Hung under a 25 g quadcopter, this housing protects a 17 x 21 x 7.5 mm pouch cell that may swell, and the user slides it aft and off to charge it. From its underside and centre, rear toward +y: the cell lies from 1.2 to 8.7 mm up, its two 1.15 mm leads leaving at the top near y = 10. A cover closes the bottom, with barbs 4.1 mm wide whose undersides are 2.05 mm up, at mid-front, mid-rear and both sides at y = -3. Two 1.4 mm screws with 2.7 x 1.15 mm heads go down at (±7.3, 11.4) into bosses 8.05 mm high. The aircraft's belly is flat, with a key 13.2 x 2.3 x 0.9 mm whose rear edge is at y = -2.4. Its four sprung hooks have tips at x = ±10.4, y = 9.1 and -11.1, flats 2.5 mm long, ends sloping at 30° and tops 2.7 mm up; their posts stand 22.1 mm apart. Main walls need 0.9 mm, and moulds have no slides. Make 200,000 a year.

Posts 22.1 mm apart set the width: 21.8 mm. The box is ABS, moulded open side down and gated at the lower rim, so the roof stays flat against the belly. Walls are 1.05 mm.

- **Height:** at 10.4 mm, the roof's inside is at 9.35 mm and leaves the cell 0.65 mm to swell.
- **Hook notches:** they end 2.9 mm up, 0.2 mm above the hooks. Their 30° ends match the hooks', so sliding the box aft pushes the hooks out.
- **Windows:** the middle one, 13.4 x 3.6 mm, takes the key with 0.1 mm at each side and 1.2 mm of slide at the front. Two more are like it, and a fourth lets the leads out.
- **Latches:** on each side a 1.9 mm high bar between two slits springs over a barb.
- **Screws:** wells 1.3 mm deep sink the heads below the roof. A round boss alone would stop 0.12 mm short of the side wall, and the blade of mould steel in that gap, 1.2 mm high, would soon break. So the space from each boss out to the side wall and into the rear corner is solid from y = 9.9 mm aft, from the roof down to the boss's end at 8.05 mm. That corner is up to 2.35 mm thick, and a slight sink mark there does no harm.

The model, in CadQuery:

```python
"""Battery box."""

import math
import cadquery as cq

SEAM = 17  # the seam round the aircraft's body, above the floor; BELLY and HOOK_Z count from it, POST_Y from the aircraft's centre
WALL = 1.05  # ABS needs 0.9 to fill
DRAFT = 1
CLEAR_D = 1.6
WELL_D = 3
WELL_BOSS_D = 4.7
WELL_FLOOR = WALL
BELLY = -4.2
POST_Y = 10.1
HOOK_TIP = 10.4
HOOK_Z = -11.9
HOOK_PLAY = 0.2
HOOK_FLAT, HOOK_RAMP = 2.5, 30  # the width of a hook's tip, and the slope of its two ends
BOX_W, BOX_L, BOX_H, BOX_WALL, BOX_R, BOX_DRAFT = 21.8, 28.4, 10.4, WALL, 0.9, 0.55
BOX_Y, BOX_Z = 1, SEAM + BELLY - BOX_H
SLOTS, SLOT_L, SLOT_W, SLOT_R = (-9.6, -4.1, 1.4), 13.4, 3.6, 1
EXIT_W, EXIT_L, EXIT_Y = 5.4, 4.4, 9.6
SIDE_LATCH_Y = -3
LATCHES = [cq.Location((x, y, 0), (0, 0, 1), turn) for x, y, turn in  # x points outward
           ((0, -BOX_L / 2, -90), (0, BOX_L / 2, 90), (BOX_W / 2, SIDE_LATCH_Y, 0), (-BOX_W / 2, SIDE_LATCH_Y, 180))]
LATCH_W, LATCH_BAR, SLIT_AT, SLIT_W, SLIT_H = 4.4, 1.9, 3.55, 0.5, 4.2
BOX_SCREWS, WELL_DEPTH = [(-7.3, 11.4), (7.3, 11.4)], 1.3
FILLS, FILL_W, FILL_L = [(-8.9, 11.75), (8.9, 11.75)], 2.8, 3.7  # solid from well boss to walls: a gap would need a thin blade of mould steel


def block(x0, x1, y0, y1, z0, z1, draft=DRAFT, radius=0):
    """A block that stands on z0 and narrows toward z1."""
    width, length, height = x1 - x0, y1 - y0, z1 - z0
    base = cq.Workplane("XY", origin=((x0 + x1) / 2, (y0 + y1) / 2, z0))
    if height > 0 and draft >= 0:
        outline = cq.Sketch().rect(width, length)
        if radius:
            outline = outline.vertices().fillet(radius)
        return base.placeSketch(outline).extrude(height, taper=draft)
    # hangs down from z0, or widens toward z1
    inset = abs(height) * math.tan(math.radians(draft))
    return (
        base.rect(width, length)
        .workplane(offset=height)
        .rect(width - 2 * inset, length - 2 * inset)
        .loft()
    )


def pin(d, z0, z1, draft=0.6):
    """A round boss or core pin, d across at z0, that narrows toward z1."""
    tip = d / 2 - abs(z1 - z0) * math.tan(math.radians(draft))
    return (
        cq.Workplane("XZ")
        .polyline([(0, z0), (d / 2, z0), (tip, z1), (0, z1)])
        .close()
        .revolve(360, (0, 0, 0), (0, 1, 0))
    )


POSTS = [cq.Location((0, y, 0), (0, 0, 1), turn) for y in (-POST_Y, POST_Y) for turn in (0, 180)]


def hook_plan(tip, out):
    """A hook or its notch seen from above, from the tip outward: both ends are ramps."""
    half = HOOK_FLAT / 2
    flare = half + (out - tip) / math.tan(math.radians(HOOK_RAMP))
    return [(tip, -half), (out, -flare), (out, flare), (tip, half)]


def latch_slot():
    """The slot over a latch's bar, in which the cover's barb lies."""
    return block(-BOX_WALL - 0.15, 1, -LATCH_W / 2, LATCH_W / 2, LATCH_BAR, BOX_H, draft=-BOX_DRAFT)


def hook_notch():
    """The notch for one of the frame's hooks. Both its ends are ramps: they draw the battery home, and lift the hook out when it is slid aft."""
    half, floor = HOOK_FLAT / 2, HOOK_TIP - 0.1
    return (
        cq.Workplane("XY")
        .polyline([(floor - 0.6, -half), *hook_plan(floor, BOX_W / 2 + 0.1), (floor - 0.6, half)])
        .close()
        .extrude(SEAM + HOOK_Z + HOOK_PLAY - BOX_Z)
    )


def box_notches():
    """Notches in the box's lower rim: the slits beside each latch, and those for the hooks."""
    slits = [block(-BOX_WALL - 0.3, 0.3, at - SLIT_W / 2, at + SLIT_W / 2, 0, SLIT_H, BOX_DRAFT) for at in (-SLIT_AT, SLIT_AT)]
    notches = [slit.val().moved(place) for place in LATCHES for slit in slits]
    return notches + [hook_notch().val().moved(cq.Location((0, -BOX_Y, 0)) * place) for place in POSTS]


def make_battery_box():
    x, y, roof = BOX_W / 2, BOX_L / 2, BOX_H - BOX_WALL
    room = (
        block(-x + BOX_WALL, x - BOX_WALL, -y + BOX_WALL, y - BOX_WALL, 0, roof, BOX_DRAFT, 0.45)
        .faces(">Z").edges().fillet(0.3)
    )
    box = (
        block(-x, x, -y, y, 0, BOX_H, BOX_DRAFT, BOX_R)
        .faces(">Z").edges().fillet(0.5)
        .cut(room)
    )
    well_end = BOX_H - WELL_DEPTH - WELL_FLOOR
    for fx, fy in FILLS:
        box = box.union(block(fx - FILL_W / 2, fx + FILL_W / 2, fy - FILL_L / 2, fy + FILL_L / 2, roof, well_end))
    for sx, sy in BOX_SCREWS:
        box = box.union(pin(WELL_BOSS_D, roof, well_end).translate((sx, sy, 0)))
        box = box.cut(pin(WELL_D, BOX_H, BOX_H - WELL_DEPTH).translate((sx, sy, 0)))
    box = box.cut(cq.Workplane("XY").pushPoints(BOX_SCREWS).circle(CLEAR_D / 2).extrude(BOX_H))
    for at in SLOTS:
        box = box.cut(block(-SLOT_L / 2, SLOT_L / 2, at - SLOT_W / 2, at + SLOT_W / 2, roof, BOX_H, 0, SLOT_R))
    # the leads' window
    box = box.cut(block(-EXIT_W / 2, EXIT_W / 2, EXIT_Y - EXIT_L / 2, EXIT_Y + EXIT_L / 2, roof, BOX_H, 0, 0.5))
    for place in LATCHES:
        box = box.cut(cq.Workplane(obj=latch_slot().val().moved(place)))
    for notch in box_notches():
        box = box.cut(cq.Workplane(obj=notch))
    return box


result = make_battery_box()
```
